This part joins a liquid-filled vacuum gauge to a brass pipe cross, carries chamber pressure to it and clamps its case. Measured from the cross's port face, the Rp1/4 port takes 7 mm of thread. The case's outer flat lies at 18 mm, with a 9.15 mm hole through its 0.5 mm wall. Behind that, at 18.5 mm, starts the gauge block: a 60° lead-in from 9.2 mm, an 8.5 mm bore to 20.5 mm, then M8 x 0.75 thread to 25.8 mm. The case's glycol must reach neither the vacuum nor the outside; O-rings of 1 mm cord suit both places. The dial has to face forward when the pipe joint is tight. Pressure goes down to 20 mbar absolute, with no steady flow, at -20 to +60 °C and with resin vapour about. We need 20,000 a year.

One piece has to make a pipe joint, clamp a thin wall and seal two places, all on one axis, so I turn it from 14 mm hexagon bar in free-cutting brass C360. The bar's own flats take the spanner.

The lower end is a taper R1/4 stud, which tightens over a range of turns, so the dial can be lined up. The hexagon starts 3 mm above the port and never bottoms on it.

An 11 mm land presses the case against the block, and a 9 mm pilot centres the hole. Around the land a 0.75 mm step holds an 11 x 1 mm O-ring, squeezed 25%. A 7 mm groove holds the second ring in the 8.5 mm bore, also squeezed 25%.

Beyond that bore the M8 thread engages for 3.8 mm, about five threads. The bore is 3.5 mm, since it passes only pressure, and leaves a 1.75 mm wall under the groove.

CAD program (CadQuery, mm):

```python
"""Gauge connector: origin at the cross's centre, 21.5 mm below the port face, with z toward the gauge."""

import math

import cadquery as cq

PIPE_D = 13.16
PIPE_TAPER = 1 / 16
PIPE_GAUGE, PIPE_IN = 5, 7  # gauge length and engagement: a turn and a half past hand-tight, give or take half a turn to line up
CROSS_REACH = 21.5
RELIEF_D = 11.2
GAUGE_Y = 62.5
CASE_T = 0.5
CASE_FLAT = 23
HEX_AF, HEX_START, HEX_END, SHOULDER_D = 14, 24.5, 36, 13.4
CASE_RING, CASE_RING_GAP = (11, 1), 0.75
SPIGOT_D = 8
SPIGOT_L = 6.8
GAUGE_BORE = 3.5
PILOT_D = 9
BLOCK_RING, GROOVE_AT, GROOVE_W = (7, 1), 1.1, 1.3  # shuts the filling off from the vacuum


def pipe_stud(tip, taper=PIPE_TAPER):
    """Outline of a male R1/4 end (G1/4 without taper), from its tip to its thread relief."""
    flank = [(PIPE_D + (at - PIPE_GAUGE) * taper, tip + at) for at in (1, PIPE_IN)]
    return [(flank[0][0] - 2, tip), *flank, (RELIEF_D, tip + PIPE_IN + 1.1)]


CASE_Y = GAUGE_Y - CASE_FLAT
CONNECTOR_FOOT = [*pipe_stud(CROSS_REACH - PIPE_IN), (RELIEF_D, HEX_START), (HEX_AF - 0.4, HEX_START), (HEX_AF + 3, HEX_START + 1)]
CONNECTOR_HEAD = [(HEX_AF + 3, HEX_END - 1), (SHOULDER_D, HEX_END), (SHOULDER_D, CASE_Y - CASE_RING_GAP), (CASE_RING[0], CASE_Y - CASE_RING_GAP),
                  (CASE_RING[0], CASE_Y), (PILOT_D, CASE_Y), (PILOT_D, CASE_Y + CASE_T), (SPIGOT_D, CASE_Y + GROOVE_AT),
                  (SPIGOT_D, CASE_Y + SPIGOT_L - 0.5), (SPIGOT_D - 1, CASE_Y + SPIGOT_L)]


def turned(outline):
    """Revolves an outline, closed to its axis, about Z."""
    ends = [(0, outline[-1][1]), (0, outline[0][1])]
    return (
        cq.Workplane("XZ")
        .polyline([(d / 2, at) for d, at in outline] + ends)
        .close()
        .revolve(360, (0, 0, 0), (0, 1, 0))
    )


hexagon = cq.Workplane("XY").polygon(6, HEX_AF / math.cos(math.pi / 6)).extrude(GAUGE_Y)
groove = (
    cq.Workplane("XY", origin=(0, 0, CASE_Y + GROOVE_AT))
    .circle(PILOT_D / 2)
    .circle(BLOCK_RING[0] / 2)
    .extrude(GROOVE_W)
)
bore = cq.Workplane("XY").circle(GAUGE_BORE / 2).extrude(GAUGE_Y)

connector = turned(CONNECTOR_FOOT + CONNECTOR_HEAD).intersect(hexagon).cut(groove).cut(bore)

result = connector
```
